- Purpose: press a 75 g action camera forward against its latch so that it cannot rattle in its cage.
- Datum: the cage's rear flange, facing forward. The camera's flat back stops 2 mm in front of it.
- Usable land on the flange: 2.6 mm high and 23 mm long, above the rear opening.
- Force wanted on the latched camera: 10 to 20 N. In flight up to 5 N pushes the camera backward.
- The camera is pushed about 1 mm past its final position to latch.
- Outdoor use with motor vibration.
- 100 a year, one in each cage.

A 2 mm gap has to give a steady force and still yield by another millimetre during latching. Solid rubber would be too stiff for that travel, so I use firm microcellular foam.

The strip is 3 mm thick and is squeezed by a third to fill the gap. At about 0.25 MPa, 22 x 2.5 mm of foam gives 14 N, nearly three times the backward load in flight. Both dimensions stay inside the land, and the corners have a 0.5 mm radius.

The strip is laser-cut from self-adhesive sheet, so it needs no tool and no separate glue.

The part in FreeCAD (millimetres):

```python
"""Cushion."""

import FreeCAD as App
import Part
from FreeCAD import Vector

FOAM_W = 2.5
FOAM_R = 0.5
CUSHION_L, CUSHION_T = 22, 3  # on the flange: holds the camera against the hook with 14 N
length = CUSHION_L
width = FOAM_W
radius = FOAM_R
thickness = CUSHION_T

pad = Part.makeBox(length, width, thickness, Vector(-length / 2, -width / 2, 0))
corners = [e for e in pad.Edges if e.BoundBox.ZLength > thickness / 2]
pad = pad.makeFillet(radius, corners)

result = pad
Part.show(result)
```
